- Pressure shell of a 3 inch water butterfly valve; carries its shaft and hand lever. Pipe axis Z and shaft axis Y cross at the origin.
- Pipe flanges meet it at Z ±23 mm: four 5/8-11 UNC bolts on 152.4 mm, at 45° to Y. Either flange must come off alone.
- Lining, pressed in from +Z: rigid land 105.1 mm across, Z −11 to +11; rubber 105.6 mm on its +Z side, 101.6 mm on its −Z side. It pushes with 11 kN toward −Z; toward +Z it bears on the shaft, which runs through it. Its pointed key, 7 mm wide and 2 mm deep, lies in the +Z face at 177° from +X, radius 51.5 to 57.6 mm.
- Bushings, all entering from the top: 16 × 20 mm from Y −74, 18 × 20 from 55, 20 × 10 from 152 and 167.
- O-ring round the shaft, 3.53 mm thick, between the top two bushings: Y 162 to 167, in the same 20 mm bore.
- Thrust washer, 28 mm across, on Y 177.
- Top face at Y 181: F07, M8 bolts on 70 mm at 45°.
- Label, 26 × 25 mm.
- 10.3 bar, tested at 15.5; shaft load 5.1 kN.
- 10,000 a year, damp plant rooms.

The shape is a ring with a long neck and bolt lugs, which suits cast iron, sand cast round a core and powder coated with epoxy.

The ring is 128 mm outside, 11.5 mm thick round the bore and 8.5 mm beside the pipe faces, where hoop stress at test is about 1.55 × 105 / (2 × 8.5) = 10 MPa. Four 33 mm lugs, 39 mm thick, are threaded right through, so each flange has its own 19.5 mm of thread. Webs join the lugs without the weight of a full disc.

The bore steps from 105 to 101 mm at Z −11; that shoulder takes the lining's 11 kN. The shaft bore steps up from a blind foot, so the foot and neck bushings pass the wider seats above. The foot and neck bushings and the lower of the top two land on stops; the last is pressed flush. The hole below the foot bushing is 14.5 mm: the bushing's tapered end is 15.44 mm across, so a 15.4 mm hole would let only 0.02 mm a side bear, where this one gives it over 0.4 mm. No bottom seal is needed.

Sides have 1 to 3° of draft from a parting plane through the shaft axis. Pipe faces and top carry 3 mm of stock, and two pads locate the casting for machining. A flat pad on the neck takes the label.

The model, in CadQuery:

```python
"""Body."""

import math
import cadquery as cq

face_to_face, face_d, body_bore = 46, 122, 105
back_bore, bore_lead = 101, 0.6  # the step between the bores is the seat's shoulder
ring_d, lug_d, lug_thick, lug_blend = 128, 33, 39, 12
bolt_circle = 152.4
lug_count = 4
lug_thread = 15.875
web_span, web_thick = 140, 31
neck_d, top, bottom = 33, 181, 95
draft, edge_round, step_blend, neck_blend, stock = 1.5, 1.5, 2, 3, 3
pad_width, pad_start, pad_high = 29, 137, 18.5
locator_d, locator_x, locator_ys, locator_high = 15, 8.5, (-82, 124), 17
flange, flange_thick, flange_corner, flange_draft = 70, 13, 10, 1
flange_circle, flange_hole, flange_holes = 70, 9.5, 4
recess_d, recess_deep = 29, 4
recess_z = top - recess_deep
key_angle, key_base, key_tip, key_width, key_deep, key_round = 177, 51.5, 59, 7, 2, 1
backing_land = 22
foot_bush, neck_bush, top_bush = (16, 20), (18, 20), (20, 10)
foot_hole = 14.5  # leaves a ledge under the foot bushing's tapered end
bush_pass = 0.5
gland = 5
foot_bush_z, neck_bush_z, top_bush_z = -74, 55, recess_z - 2 * top_bush[1] - gland


def along_stem(y):
    """The plane across the body's stem axis at y."""
    return cq.Plane(origin=(0, y, 0), xDir=(-1, 0, 0), normal=(0, 1, 0))


def polar(r, angle):
    return r * math.cos(math.radians(angle)), r * math.sin(math.radians(angle))


def cone_length(step, angle):
    """How far a drill's point or a lead-in of that included angle runs along the axis for a step in radius."""
    return step / math.tan(math.radians(angle / 2))


def ring_outline():
    """The ring with its lugs, blended where they meet."""
    ring_r, lug_r, lug_x = ring_d / 2, lug_d / 2, bolt_circle / 2
    blend_y = lug_r + lug_blend
    blend_x = math.sqrt((ring_r + lug_blend) ** 2 - blend_y ** 2)
    blend_angle = math.degrees(math.atan2(blend_y, blend_x))
    pitch = 360 / lug_count

    def on_lug(x, y, angle):
        """The point x along and y across the lug at that angle."""
        return polar(math.hypot(x, y), angle + math.degrees(math.atan2(y, x)))

    outline = cq.Workplane().moveTo(*on_lug(blend_x, -lug_r, 45))
    for i in range(lug_count):
        angle = 45 + i * pitch
        outline = (
            outline
            .lineTo(*on_lug(lug_x, -lug_r, angle))
            .threePointArc(polar(lug_x + lug_r, angle), on_lug(lug_x, lug_r, angle))
            .lineTo(*on_lug(blend_x, lug_r, angle))
            .tangentArcPoint(polar(ring_r, angle + blend_angle), relative=False)
            .threePointArc(polar(ring_r, angle + pitch / 2), polar(ring_r, angle + pitch - blend_angle))
            .tangentArcPoint(on_lug(blend_x, -lug_r, angle + pitch), relative=False)
        )
    return outline.close()


def blend_in(body, feature, blend):
    """Join a feature to the body and fillet the edges where the two meet."""
    joined = body.union(feature)
    own_edges = cq.Compound.makeCompound(body.edges().vals() + feature.edges().vals())
    return joined.edges().filter(
        lambda e: own_edges.distance(cq.Vertex.makeVertex(*e.positionAt(0.37).toTuple())) > 1e-3
    ).fillet(blend)


def body_casting():
    """The body's outside as cast, with stock on both pipe faces and the top face.

    Each half is drafted and blended from the parting plane, z = 0.
    """
    pipe_face = (
        cq.Workplane(origin=(0, 0, lug_thick / 2))
        .circle(face_d / 2)
        .extrude((face_to_face - lug_thick) / 2 + stock, taper=draft)
    )
    ring = (
        ring_outline()
        .extrude(lug_thick / 2, taper=draft)
        .faces(">Z").edges().fillet(edge_round)
        .union(pipe_face)
        .edges(cq.selectors.NearestToPointSelector((0, 0, lug_thick / 2))).fillet(edge_round / 2)
    )

    top_flange = (
        cq.Workplane(origin=(0, top - flange_thick, 0))
        .rect(flange, flange_thick + stock, centered=(True, False))
        .extrude(flange / 2, taper=flange_draft)
        .faces(">Z").edges("|Y").fillet(flange_corner)
    )
    top_flange = (
        top_flange.edges()
        .filter(lambda e: e.Center().y < top - flange_thick + 1 and e.Center().z > 1)
        .fillet(edge_round)
    )

    pad_outline = cq.Sketch().rect(pad_width, top - pad_start).vertices().fillet(neck_blend).reset()
    label_pad = (
        cq.Workplane(origin=(0, (pad_start + top) / 2, 0))
        .placeSketch(pad_outline)
        .extrude(pad_high, taper=2 * draft)
        .faces(">Z").edges().fillet(0.5)
    )

    # the neck's foot is drafted from the parting plane
    rise = neck_d * math.tan(math.radians(draft))
    drafted = (
        cq.Workplane("YZ", origin=(-neck_d, 0, 0))
        .polyline([(-bottom, 0), (top + neck_d, 0), (top + neck_d, neck_d), (-bottom + rise, neck_d)])
        .close()
        .extrude(2 * neck_d)
    )
    neck = (
        cq.Workplane(along_stem(-bottom - 0.1))
        .circle(neck_d / 2)
        .extrude(bottom + top + 2)
        .faces("<Y").edges().fillet(edge_round)
        .intersect(drafted)
    )

    half = (
        cq.Workplane()
        .rect(bolt_circle / math.sqrt(2), web_span)
        .extrude(web_thick / 2, taper=draft)
        .faces(">Z").edges("|X").fillet(edge_round)
    )
    half = blend_in(half, neck, neck_blend)
    half = blend_in(half, ring, step_blend)

    # only the front half carries the label pad
    front = blend_in(half, label_pad, step_blend)
    front = blend_in(front, top_flange, neck_blend)
    back = blend_in(half, top_flange, neck_blend).mirror("XY")
    casting = front.union(back)

    for y in locator_ys:  # two locating pads
        casting = casting.union(
            cq.Workplane(origin=(0, y, 0))
            .moveTo(0, -locator_d / 2)
            .lineTo(locator_x, -locator_d / 2)
            .threePointArc((locator_x + locator_d / 2, 0), (locator_x, locator_d / 2))
            .lineTo(0, locator_d / 2)
            .close()
            .extrude(locator_high, taper=draft)
        )
    return casting


body = body_casting()

for z in (face_to_face / 2, -face_to_face / 2 - 2 * stock):
    body = body.cut(cq.Workplane(origin=(0, 0, z)).circle(ring_d / 2).extrude(2 * stock))
body = body.cut(cq.Workplane(along_stem(top)).rect(2 * flange, 2 * flange).extrude(2 * stock))

mouth, shoulder = face_to_face / 2, -backing_land / 2
lead = cone_length(bore_lead, 60)
bores = (
    cq.Workplane("XZ")
    .polyline([
        (0, mouth),
        (body_bore / 2 + bore_lead, mouth),
        (body_bore / 2, mouth - lead),
        (body_bore / 2, shoulder),
        (back_bore / 2 + bore_lead, shoulder),
        (back_bore / 2, shoulder - lead),
        (back_bore / 2, -face_to_face),
        (0, -face_to_face),
    ])
    .close()
    .revolve(360, (0, 0, 0), (0, 1, 0))
)
body = body.cut(bores)

lug_holes = (
    cq.Workplane(origin=(0, 0, -face_to_face / 2))
    .polarArray(bolt_circle / 2, 45, 360, lug_count)
    .circle(lug_thread / 2)
    .extrude(face_to_face)
)
body = body.cut(lug_holes)

key = (
    cq.Workplane(origin=(0, 0, face_to_face / 2 - key_deep))
    .polyline([(key_base, -key_width / 2), (key_tip, 0), (key_base, key_width / 2)])
    .close()
    .extrude(key_deep)
    .edges("|Z").edges(">X").fillet(key_round)
    .rotate((0, 0, 0), (0, 0, 1), key_angle)
)
body = body.cut(key)

bolt_holes = (
    cq.Workplane(along_stem(top))
    .polarArray(flange_circle / 2, 45, 360, flange_holes)
    .circle(flange_hole / 2)
    .extrude(-flange_thick)
)
body = body.cut(bolt_holes)

# stem bore, from its blind end: shoulder, seat, lead-in and clear way for each bushing
r = foot_hole / 2
steps = [(0, foot_bush_z - cone_length(r, 118))]
for (d, length), y in ((foot_bush, foot_bush_z), (neck_bush, neck_bush_z)):
    steps += [(r, y), (d / 2, y), (d / 2, y + length)]
    r = (d + bush_pass) / 2
    steps += [(r, y + length + cone_length(bush_pass / 2, 118))]
seat = top_bush[0] / 2
steps += [
    (r, top_bush_z), (seat, top_bush_z), (seat, recess_z - cone_length(bore_lead, 60)),
    (seat + bore_lead, recess_z), (recess_d / 2, recess_z), (recess_d / 2, top), (0, top),
]
stem_bore = cq.Workplane().polyline(steps).close().revolve(360, (0, 0, 0), (0, 1, 0))
body = body.cut(stem_bore)

result = body
```
